Grippers bolt to this piece, the last one on a palletizing robot's wrist. 60 a year.

Gripper side: ISO 9409-1-125, here with a 160 h8 register, an 80 H7 bore, and ten M10 and two 10 mm dowel holes on a 125 circle. Nothing may stand out of the face.

Robot side, from the reducer's output face: its rim, 160 in diameter, is the centring surface. It has twelve M10 threads, 22 deep, on a 104 circle, the first at 15° from a gripper dowel hole. An 8 mm dowel stands 10 mm proud at 70 mm radius, also at 15°; it is there for angle only. Old grease comes out through a 6 mm hole in the middle, sealed by an O-ring in the reducer's face, and must be let off from the front.

It carries 160 kg and up to 1,225 N m of twist. Grippers are changed often, in dust and splashes.

Both patterns have to fit in one disc with the screws below the face. It is 25 mm thick between the reducer's face and the gripper's. Each M10 screw sits in an 18 mm counterbore, 13 deep, leaving 12 mm under the head. Staggered by 15°, the two hole circles keep about 4 mm of steel between counterbores and gripper threads.

Twist is held by friction. Twelve screws at 40 kN, with a coefficient of 0.12 on a 52 mm radius, hold about 3,000 N m against 1,225.

A 4 mm deep recess fits over the reducer's rim and alone centres the flange. The dowel therefore gets a radial slot, 10 long, so the two never fight.

The 80 mm bore is 8 deep and has a floor, with an M10 × 1 plug in the middle for the grease.

C45 gives threads that survive many gripper changes. The piece is turned from a slug, drilled and milled, and its centring bore is ground.

The part in CadQuery (millimetres):

```python
"""Tool flange. Z points to the gripper, from the underside of the wrist's housing; the reducer's output face lies at z = 70."""

import math
import cadquery as cq

EDGE = 0.5
PITCH = {3: 0.5, 4: 0.7, 5: 0.8, 6: 1, 8: 1.25, 10: 1.5, 12: 1.75, 16: 2, 20: 2.5, 24: 3}
CLEARANCE = {3: 3.4, 4: 4.5, 5: 5.5, 6: 6.6, 8: 9, 10: 11, 12: 13.5, 16: 17.5, 20: 22}
COUNTERBORE = {6: 11, 8: 15, 10: 18, 12: 20, 16: 26, 20: 33}
SLIP = 0.04  # the register is drawn this much under its size, within h8, and the dowel's slot this much wider than the dowel


def polar(radius, angle):
    return radius * math.cos(math.radians(angle)), radius * math.sin(math.radians(angle))


def ring_of(circle, count, start=0):
    """Points of a bolt circle."""
    return [polar(circle / 2, start + 360 * k / count) for k in range(count)]


WRIST_CARRIER_D = 160
TOOL_FLANGE_SCREWS = ring_of(104, 12, 15)
TOOL_SEAT, TOOL_FACE = 70, 95  # below the wrist's underside
TOOL_HOLES, TOOL_REGISTER, TOOL_BORE, TOOL_PILOT = ring_of(125, 12), 160, 80, 8  # ISO 9409-1-125: M10 and dowel holes, register h8, bore H7
TOOL_DOWEL, DOWEL_ANGLE = 8, 15  # clocks the flange on the reducer
TOOL_DOWEL_AT = polar(70, DOWEL_ANGLE)
DOWEL_SLOT = (TOOL_DOWEL + 2, TOOL_DOWEL + SLIP)  # radial, so that only the pilot centres the flange

TOOL_FLOOR = TOOL_FACE - TOOL_PILOT
RIM_R, REGISTER_R = 196 / 2, (TOOL_REGISTER - SLIP) / 2
CARRIER_R, BORE_R = WRIST_CARRIER_D / 2, TOOL_BORE / 2
BOTTOM = TOOL_SEAT - 4

# The half section of the flange about Z
section = [
    (RIM_R - EDGE, BOTTOM),
    (RIM_R, BOTTOM + EDGE),
    (RIM_R, TOOL_FLOOR - EDGE),
    (RIM_R - EDGE, TOOL_FLOOR),
    (REGISTER_R, TOOL_FLOOR),
    (REGISTER_R, TOOL_FACE - EDGE),
    (REGISTER_R - EDGE, TOOL_FACE),
    (BORE_R + EDGE, TOOL_FACE),
    (BORE_R, TOOL_FACE - EDGE),
    (BORE_R, TOOL_FLOOR),
    (0, TOOL_FLOOR),
    (0, TOOL_SEAT),
    (CARRIER_R, TOOL_SEAT),
    (CARRIER_R, BOTTOM + EDGE),
    (CARRIER_R + EDGE, BOTTOM),
]
flange = cq.Workplane("XZ").polyline(section).close().revolve(360, (0, 0, 0), (0, 1, 0))

# Screw, tapped and dowel holes, with their lead-in chamfers
flange = (
    flange.copyWorkplane(cq.Workplane("XY", origin=(0, 0, TOOL_FACE)))
    .pushPoints(TOOL_FLANGE_SCREWS)
    .cboreHole(CLEARANCE[10], COUNTERBORE[10], 13)
    .pushPoints([spot for k, spot in enumerate(TOOL_HOLES) if k % 6])
    .cboreHole(10 - PITCH[10], 10, 16, depth=16 + 2 * PITCH[10])
    .pushPoints(TOOL_HOLES[::6])
    .cboreHole(9.8, 10, 8, depth=12)
    .faces(">Z")
    .edges("%CIRCLE")
    .filter(lambda e: e.radius() < 10)
    .chamfer(EDGE)
)

dowel_slot = (
    cq.Workplane("XY", origin=(0, 0, TOOL_SEAT))
    .pushPoints([TOOL_DOWEL_AT])
    .slot2D(*DOWEL_SLOT, angle=DOWEL_ANGLE)
    .extrude(TOOL_FACE - TOOL_SEAT)
)
flange = flange.cut(dowel_slot)

# Grease port: M10 x 1, for a nipple or a taper plug
flange = (
    flange.copyWorkplane(cq.Workplane("XY", origin=(0, 0, TOOL_FLOOR)))
    .pushPoints([(0, 0)])
    .cboreHole(9, 10, 11)
)

result = flange
```
